The drone stands on two hoops; this is the right-hand one as seen from the nose, carrying a front and a rear leg. Coordinates in mm: x from the aircraft's mid-plane, y toward the tail, z up from the ground.

The front leg's axis runs from (170, -306, 439) at the frame through (209, -373, 96), where a brace joins it. The rear leg's runs from (164, 305, 511) through (194, 356, 248), with its own brace. The sockets take a 28 mm tube from 8 to 58 mm below the frame, with an M5 bolt across the aircraft at 40 mm. Each brace joint has an M4 bolt running fore and aft, 10 mm up the leg from the brace.

The aircraft weighs 90 kg loaded, 221 N a leg, and lands on uneven fields. Expect mud and pesticides. 20,000 a year.

One bent tube makes both legs and the feet between them, with no joint near the ground. I use 28 × 1.5 mm 6061 and a single bend radius of 52 mm, so one set of tooling makes all six bends. The tube is bent soft on a mandrel and then heat-treated to T6, because hardened tube could crack at this radius.

Between the legs the tube rises to an arch with its axis 93 mm above the ground. The hoop therefore stands on two short feet and does not rock on a ridge under its middle.

With 221 N at the inner end of the rear foot, the longer one, 131 mm from the leg's bend, the bending moment is 29 N m. Over a section modulus of 786 mm³ that gives 37 MPa. At the brace's bolt hole the lever is 95 mm and the hole leaves 616 mm³, which gives about 34. This leaves a wide reserve for hard landings. The four cross holes are drilled after bending, so that they line up with sockets and braces. Anodising protects the surface.

The model, in build123d:

```python
"""Right hoop."""

import functools
import math
from collections import namedtuple
from build123d import *

CAST_DRAFT = 2
CLEAR = {3: 3.4, 4: 4.5, 5: 5.5, 6: 6.6, 8: 9}  # ISO 273 medium
WEB_Y, FRONT_Z, REAR_Z = 265, 490, 560
End = namedtuple("End", "way z half_h depth splay roll pitch leg_x leg_depth arm fold rake")
FRONT = End(way=-1, z=FRONT_Z, half_h=50, depth=80, splay=7, roll=8.6, pitch=14, leg_x=170, leg_depth=41, arm=785, fold=116, rake=4.5)
REAR = End(way=1, z=REAR_Z, half_h=48, depth=112, splay=2, roll=-10, pitch=-12, leg_x=164, leg_depth=40, arm=685, fold=122, rake=3)
LEG_D, LEG_WALL, LEG_BEND, LEG_SPLAY, LEG_RAKE = 28, 1.5, 52, 6.5, 11
FOOT_Y, ARCH_Y, ARCH_Z = (-258, 240), (-164, 146), 93
LEG_TOP = 8
LEG_BOLT = 40
BRACE_Z = {FRONT: 96, REAR: 248}
TEE_HALF = 20
X = Vector(1, 0, 0)
Y = Vector(0, 1, 0)
Z = Vector(0, 0, 1)
CUT = Mode.SUBTRACT
Bore = namedtuple("Bore", "at along d depth kind", defaults=("plain",))  # kind: plain, ream or tap


def tan(angle):
    return math.tan(math.radians(angle))


def point(place, *at):
    return (place * Pos(*at)).position


def way(place, along):
    return point(place, along) - place.position


def pin(at, along, d, length, draft=0):
    """A round boss or core pin, d across at its start."""
    plane = Plane(Vector(at), z_dir=Vector(along))
    return Solid.make_cone(d / 2, d / 2 - length * tan(draft), length, plane) if draft else Solid.make_cylinder(d / 2, length, plane)


def drill(bores):
    add([pin(Vector(b.at) - Vector(b.along), b.along, b.d, b.depth + 1) for b in bores], mode=CUT)


def flange_z(end, y, side):
    """The height of an end frame's upper (1) or lower (-1) face."""
    return end.z + side * (end.half_h + (abs(y) - WEB_Y) * tan(CAST_DRAFT))


def flange_place(end, x, y, side):
    return Plane((x, y, flange_z(end, y, side)), x_dir=X, z_dir=(0, -end.way * tan(CAST_DRAFT), side)).location


def socket_place(end, side):
    """A leg socket on the end frame's underside: Z down, Y away from the aircraft's middle."""
    return flange_place(end, side * end.leg_x, end.way * (WEB_Y + end.leg_depth), -1) * Rot(0, 0, 90 + 90 * end.way)


def leg_lean(hand):
    return Vector(hand * tan(LEG_SPLAY), tan(LEG_RAKE + CAST_DRAFT), 1).normalized()


def leg_axis(end, side):
    socket = socket_place(end, side)
    return socket.position, way(socket, leg_lean(-side * end.way))


def leg_point(end, side, z):
    top, down = leg_axis(end, side)
    return top + down * ((z - top.Z) / down.Z)


def across_leg(hand):
    return Y.cross(leg_lean(hand)).normalized() * hand


def tee_place(end, side):
    """A brace's tee: Y up the leg, the brace in the XY plane."""
    up = -leg_axis(end, side)[1]
    normal = (X * -side).cross(up)
    return Plane(leg_point(end, side, BRACE_Z[end]), x_dir=up.cross(normal), z_dir=normal).location


def hoop_corners(side):
    tops = [top + down * LEG_TOP for top, down in (leg_axis(FRONT, side), leg_axis(REAR, side))]
    front, rear = (leg_point(end, side, LEG_D / 2) for end in (FRONT, REAR))
    arch_x = leg_point(FRONT, side, ARCH_Z).X
    return [tops[0], front, Vector(front.X, FOOT_Y[0], front.Z), *(Vector(arch_x, y, ARCH_Z) for y in ARCH_Y), Vector(rear.X, FOOT_Y[1], rear.Z), rear, tops[1]]


def cross_bore(centre, along, across, d):
    return Bore(centre + along * (across / 2), -along, d, across + 1)


def hoop_bores(side):
    bores = []
    for end in (FRONT, REAR):
        (top, down), tee = leg_axis(end, side), tee_place(end, side)
        bores.append(cross_bore(top + down * LEG_BOLT, way(socket_place(end, side), across_leg(-side * end.way)), LEG_D, CLEAR[5]))
        bores.append(cross_bore(point(tee, 0, TEE_HALF / 2, 0), way(tee, Z), LEG_D, CLEAR[4]))
    return bores


@functools.cache
def make_right_hoop():
    corners = hoop_corners(1)
    with BuildPart() as hoop:
        with BuildLine() as path:
            last = corners[0]
            for before, here, after in zip(corners, corners[1:], corners[2:]):
                a, b = (here - before).normalized(), (after - here).normalized()
                lead = LEG_BEND * tan(a.get_angle(b) / 2)
                Line(last, here - a * lead)
                TangentArc(here - a * lead, last := here + b * lead, tangent=a)
            Line(last, corners[-1])
        with BuildSketch(Plane(corners[0], z_dir=corners[1] - corners[0])):
            Circle(LEG_D / 2)
            Circle(LEG_D / 2 - LEG_WALL, mode=CUT)
        sweep(path=path.wire())
        drill(hoop_bores(1))
    return hoop.part


result = make_right_hoop()
```
